An operator's console made of 1.5 mm sheet stands on a machine's 3 mm steel deck. It is open underneath, and its thin walls offer nothing to screw into. Two identical pieces across its foot must hold it down and keep its front and back walls apart.

Take the console's outer front face as datum. The front wall's inner side is at 1.5 and the back wall's at 145.5. Screws, M6 x 10, come up from below the deck at 48 and 128. Cables rise beside one of the pieces, so stay within 30 of the screw line on either side. Switches hang above, and 40 mm of height is free.

Someone may lean on the console's top, 200 above the deck, with 250 N. 300 pieces a year.

Each tie is a flat strip of 6 mm S235, laser-cut, tapped and welded between the two walls. It is 144 long, which just fills the gap, so it also sets the walls' distance during welding.

The screw decides the thickness. M6 x 10 through a 3 mm deck leaves 7, which uses all six turns of thread in a 6 mm strip and stands 1 proud. No nut has to be held inside a closed console.

Leaning with 250 N at 200 high makes 50 N m. Pushed backward, the console tips about its rear foot, and the front screws, 97.5 ahead of that, take about 250 N each. That is little for M6.

A width of 40 gives long welds to the thin walls and stays 10 inside the limit on each side.

The part in FreeCAD (millimetres):

```python
"""Console tie."""

import FreeCAD as App
import Part
from FreeCAD import Vector

SKIN = 1.5
CONSOLE_HEEL = 147  # outer face of the back wall at its foot
CONSOLE_TIE = (40, 6)
CONSOLE_SCREWS_Y = (48, 128)
CONSOLE_SCREW_D = 6

width, t = CONSOLE_TIE
tie = Part.makeBox(width, CONSOLE_HEEL - 2 * SKIN, t, Vector(-width / 2, SKIN, 0))
holes = [Part.makeCylinder(CONSOLE_SCREW_D / 2, t, Vector(0, y, 0)) for y in CONSOLE_SCREWS_Y]

result = tie.cut(holes)
Part.show(result)
```
